The two sprung drive wheels of a small robot are tied by a bent 12 mm steel bar, so that they rise together. I need the guide that holds the bar's cross piece; one stands on each side.

Datum: top of the base plate, y measured from the wheel axle. The cross piece lies at height 50, y 100, and is straight between x −80 and +80. As the wheels travel it turns up to 9 degrees and slides up to 1.1 mm toward the axle. When one wheel alone meets a sill, it pushes up or down on the guide with about 280 N.

The guide stands at x 72 on the plate, where M5 screws come up from below at y 98 and 116, reaching 13 mm above it. A cover's foot ends at y 88 and a castor bridge begins at y 124. No lubrication in service. 6,000 a year.

The bar turns and slides dry, so the guide itself is the bearing: acetal, milled from 12 mm sheet, because a laser's cut would taper too much through it for a slot with 0.2 mm of play. At x 72 that thickness ends at 78, before the bar's bends begin.

A slot 12.2 mm high, open toward the axle, holds the bar up and down with 0.2 mm of play and lets it slide. Its closed end leaves 1.1 mm behind the bar's rest position. The open side also lets the guide be pushed over the bar after the bar is in place.

The body is 32 mm long, from y 91 to 123, and 70 mm high, which leaves 13.9 mm over the slot. Bearing pressure is 280 / (12 × 12) = 1.9 MPa. The upper lip bends at about 280 × 7 / 386 = 5 MPa.

The two M5 holes are tapped straight into the foot, with 15 mm of thread, so no nuts or inserts are needed.

The part in FreeCAD (millimetres):

```python
"""Bar guide. Lies flat: x runs along the robot's y, and y is the height. The anti-roll bar turns and slides in its slot"""

import FreeCAD as App
import Part
from FreeCAD import Vector
from math import radians, tan

PITCH = {3: 0.5, 4: 0.7, 5: 0.8, 6: 1}  # ISO 261 coarse
PLATE_Z = 36
PLATE_T = 12
PLATE_TOP = PLATE_Z + PLATE_T
BAR_ARM = 100
BAR_Z = 98
BAR_GUIDE_T = 12
BAR_GUIDE_YS = (91, 123)
BAR_GUIDE_H = 70
BAR_GUIDE_SCREW_YS = (98, 116)
BAR_SLOT = 12.2
BAR_GUIDE_TAP = (15, 20)


def tapped(part, points, direction, size, depths):
    """Blind tapped holes: the thread, and the tap drill with its point."""
    thread, drilled = depths
    core = (size - PITCH[size]) / 2
    for point in points:
        part = part.cut(Part.makeCylinder(size / 2, thread, point, direction))
        part = part.cut(Part.makeCylinder(core, drilled, point, direction))
        part = part.cut(Part.makeCone(core, 0, core * tan(radians(31)), point + direction * drilled, direction))
    return part


drilled = True

near, far = BAR_GUIDE_YS
guide = Part.makeBox(far - near, BAR_GUIDE_H, BAR_GUIDE_T, Vector(near, 0, 0))
guide = guide.makeFillet(2, [e for e in guide.Edges if e.BoundBox.ZLength > BAR_GUIDE_T / 2])

slot_x = BAR_ARM + 1
slot_y = BAR_Z - PLATE_TOP
r = BAR_SLOT / 2
a = Vector(near - 1, slot_y - r, 0)
b = Vector(slot_x, slot_y - r, 0)
c = Vector(slot_x, slot_y + r, 0)
d = Vector(near - 1, slot_y + r, 0)
slot = Part.Wire([
    Part.LineSegment(a, b).toShape(),
    Part.Arc(b, Vector(slot_x + r, slot_y, 0), c).toShape(),
    Part.LineSegment(c, d).toShape(),
    Part.LineSegment(d, a).toShape(),
])
guide = guide.cut(Part.Face(slot).extrude(Vector(0, 0, BAR_GUIDE_T)))

if drilled:
    guide = tapped(guide, [Vector(y, 0, BAR_GUIDE_T / 2) for y in BAR_GUIDE_SCREW_YS], Vector(0, 1, 0), 5, BAR_GUIDE_TAP)

result = guide.removeSplitter()
Part.show(result)
```
